This bracket joins a ball nut to the plate that it drives, on two axes of a bench robot. 600 a year.

Datum: the screw's axis, and the bracket's face toward the motor (x = 0; x runs away from the motor).
- Nut: body 24 across and 30 long; flange 40 across with 30 flats, bearing at x = 30; four M4 screws on a 32 circle at 45°.
- Driven plate: 38 above the axis, on 0.5 shims 10 across; M5 screws at x = -11 and 3.5, in line with the axis.
- Bearing housing: top 28 above the axis; at a hard stop it comes within 5 of x = 0, and its bearing retainer, 44 wide and 30 high about the axis, within 0.7.
- Home bumpers: two, 12 across, strike the face x = 0 at 10 to each side, 21.5 above the axis.
- A 1 mm guard lies 28 to 29 above the axis. Its slot is 11.5 wide and ends 18 behind x = 0 at a hard stop.
- Sensor flag: two M3 at x = 0, 10 and 16 to one side, 19 below the axis.
- Thrust 170 N. In a crash the plate pushes with about 1,060 N; the worst is at the far end, where the nut's flange is stopped on the axis.

One plate screw lies behind the face, where the housing passes below. So the bracket has a 10 mm wide neck through the guard's slot, and from it a heel reaches 16 back. The heel's underside is 29 above the axis, 1 over the housing.

The body is milled from 6061, 42 wide and 30 long, so that a 24.02 bore holds the nut over its full length. The top of neck and heel lies at 37.5 and leaves 0.5 for shims, which bring the nut in line with its screw. Both plate screws enter from above, 14.5 apart.

The weakest section is the heel's root: 10 wide and 8.5 high, about 120 mm³. In a crash the plate screws take the moment as two forces 14.5 apart, 1,060 N × 37.5 mm / 14.5 mm = 2,740 N each. The one on the heel acts 11 from its root: 2,740 N × 11 mm / 120 mm³ = 250 MPa, against a yield of about 275. The neck just under the heel, 10 x 10 less the M5 thread, has about 139 mm³ and sees 1,060 N × 29 mm / 139 mm³ = 220 MPa. Normal thrust gives 40 MPa in the heel and 35 MPa in the neck. The crash margin is thin and needs a test.

The model, in build123d:

```python
"""Nut bracket."""

import math
from dataclasses import dataclass
from types import SimpleNamespace as Sizes
from build123d import *

LONG = Sizes(seat=30, top=28, width=57, length=62, reach=38, screw=12, lead=20, thread=360, bearing=(10, 26, 8), spacer=2, lock=5, end=8, coupling=(25, 30), coupling_x=-56,
             motor=56.4, motor_l=56, motor_pitch=47.14, pilot=38.1, pilot_h=1.6, shaft=6.35, shaft_l=21, room=30, window=(-54, -20, 24), retainer=(44, 30), retainer_holes=(34, 18),
             nut=(24, 30), flange=(40, 30, 10), nut_circle=32, nut_angle=45, nut_m=4, bracket=(42, -25, 26), neck=10, neck_l=10, heel=16, bumpers=20, foot_m=5, foot_xs=(-42, -10), foot_y=22, dowel_x=-26)
SHIM = 0.5  # under each screw of a nut bracket's neck, picked to 0.02 so that the nut runs in line with its screw
LEAD_IN = 0.5
GUARD_T = 1
SENSOR_H = 11
FLAG_HOLE_YS = (10, 16)
FLAG_RISE = 7.5
NECK_XS = (-11, 3.5)
Z_NECK_HOLES = 18
Z_NECK_X = 7
HEEL_Z = LONG.top + GUARD_T
COARSE = {3: 0.5, 4: 0.7, 5: 0.8, 6: 1, 8: 1.25}
POINT = math.tan(math.radians(31))  # a drill's point, as a share of its radius
SLOT_PLAY = 0.5  # each way, along the slot for a second dowel


@dataclass(frozen=True)
class Holes:
    """Like holes, entered from one side. points are the two coordinates across that side's axis, in the order x, y, z."""

    name: str
    side: str
    level: float
    points: list
    d: float
    depth: float
    blind: bool = False
    thread: tuple = ()  # diameter, pitch, depth
    sink: tuple = ()  # counterbore: diameter, depth
    reamed: bool = False
    cone: float = 0  # countersink

    @property
    def way(self):
        return Vector(*((self.side[1] == a) * int(self.side[0] + "1") for a in "XYZ"))

    def mouths(self, below=0):
        k = "XYZ".index(self.side[1])
        return [Vector(*p[:k], self.level, *p[k:]) - self.way * below for p in self.points]

    def places(self, below=0):
        return [Plane(p, z_dir=self.way).location for p in self.mouths(below)]

    def seats(self):
        """Where the heads of its screws bear."""
        return self.places(self.sink[1] if self.sink else 0)

    def slots(self):
        """The second dowel hole of each pair is drawn out in line with the first, to take up an error in their distance: the ends of its middle line."""
        pairs = [(Vector(a), Vector(b)) for a, b in zip(self.points[::2], self.points[1::2])]
        return [[tuple(b + (b - a).normalized() * s * SLOT_PLAY)[:2] for s in (-1, 1)] for a, b in pairs]

    def backs(self, beyond=0):
        """Where its nuts bear."""
        return [Plane(p, z_dir=-self.way).location for p in self.mouths(self.depth + beyond)]


def tapped(name, side, level, points, m, depth, blind=True, pitch=None):
    pitch = pitch or COARSE[m]
    return Holes(name, side, level, points, round((m - pitch) * 10 + 0.01) / 10, depth + blind * math.ceil(3 * pitch), blind, (m, pitch, depth))


def cut_holes(*groups):
    """Takes the holes out of the part that is being built."""
    for h in groups:
        r = h.d / 2
        if h.thread:
            wall = [(h.thread[0] / 2, 0), (h.thread[0] / 2, -h.thread[2])] + [(r, -h.thread[2]), (r, -h.depth)] * (h.depth > h.thread[2])
        elif h.sink:
            wall = [(h.sink[0] / 2, 0), (h.sink[0] / 2, -h.sink[1]), (r, -h.sink[1]), (r, -h.depth)]
        elif h.cone:
            wall = [(h.cone / 2, 0), (r, r - h.cone / 2), (r, -h.depth)]
        elif h.reamed:
            wall = [(r + 0.3, 0), (r, -0.3), (r, -h.depth)]
        else:
            wall = [(r, 0), (r, -h.depth)]
        with Locations(*h.places()):
            add(turned([(0, 0), *wall, (0, -h.depth - h.blind * r * POINT)]), mode=Mode.SUBTRACT)


def turned(profile):
    """The solid that (radius, z) points give about z."""
    return Solid.revolve(Face(Wire.make_polygon([(r, 0, z) for r, z in profile])), 360, Axis.Z)


def seat_bore(d, depth, at, both_ends=False):
    """A bore with a lead-in, from the place at along its -z."""
    far = [(d / 2, LEAD_IN - depth), (d / 2 + LEAD_IN, -depth)] if both_ends else [(d / 2, -depth)]
    with Locations(at):
        add(turned([(0, 0), (d / 2 + LEAD_IN, 0), (d / 2, -LEAD_IN), *far, (0, -depth)]), mode=Mode.SUBTRACT)


def grid(dx, dy, x=0, y=0):
    return [(x + i * dx / 2, y + j * dy / 2) for i in ((-1, 1) if dx else (0,)) for j in ((-1, 1) if dy else (0,))]


def span(a0, a1, b0, b1, r=0, mode=Mode.ADD):
    """A rectangle of the open sketch, given by its edges."""
    with Locations(((a0 + a1) / 2, (b0 + b1) / 2)):
        RectangleRounded(abs(a1 - a0), abs(b1 - b0), r, mode=mode) if r else Rectangle(abs(a1 - a0), abs(b1 - b0), mode=mode)


def facing(y):
    """The upright plane at y, with x and z as its axes; it looks toward the front."""
    return Plane.XZ.offset(-y)


def across(x):
    return Plane.YZ.offset(x)


def toward(x=0, y=0, z=0, way=(0, 0, 1), up=None):
    """A place whose z points along way."""
    return Plane((x, y, z), x_dir=up, z_dir=way).location


RIGHT = (1, 0, 0)


def nut_points(d):
    return grid(d.nut_circle * math.cos(math.radians(d.nut_angle)), d.nut_circle * math.sin(math.radians(d.nut_angle)))


def sensor_z(d):
    return -d.retainer[1] / 2 - SENSOR_H - 0.5


def flag_z(d):
    return sensor_z(d) + FLAG_RISE


def bracket_holes(d):
    length, top = d.nut[1], d.reach - SHIM
    holes = Sizes(
        nut=tapped("nut screws", "+X", length, nut_points(d), d.nut_m, 3 * d.nut_m - 1),
        flag=tapped("flag screws", "-X", 0, [(y, flag_z(d)) for y in FLAG_HOLE_YS], 3, 6))
    if d is LONG:
        holes.heel = tapped("plate screw in the heel", "+Z", top, [(NECK_XS[0], 0)], 5, top - HEEL_Z, blind=False)
        holes.neck = tapped("plate screw in the neck", "+Z", top, [(NECK_XS[1], 0)], 5, 10)
    else:
        holes.neck = tapped("plate screws", "+Z", top, grid(0, Z_NECK_HOLES, Z_NECK_X), 4, 9)
    return holes


d = LONG

wide, low, high = d.bracket
with BuildPart() as bracket:
    with BuildSketch(across(0)):
        span(-wide / 2, wide / 2, low, high)
    extrude(amount=d.nut[1])
    with BuildSketch(facing(0)):
        span(0, d.neck_l, high, d.reach - SHIM)
        if d.heel:
            span(-d.heel, 0, HEEL_Z, d.reach - SHIM)
    extrude(amount=d.neck / 2, both=True)
    seat_bore(d.nut[0] + 0.02, d.nut[1], toward(d.nut[1], way=RIGHT))
    cut_holes(*vars(bracket_holes(d)).values())

result = bracket.part
```
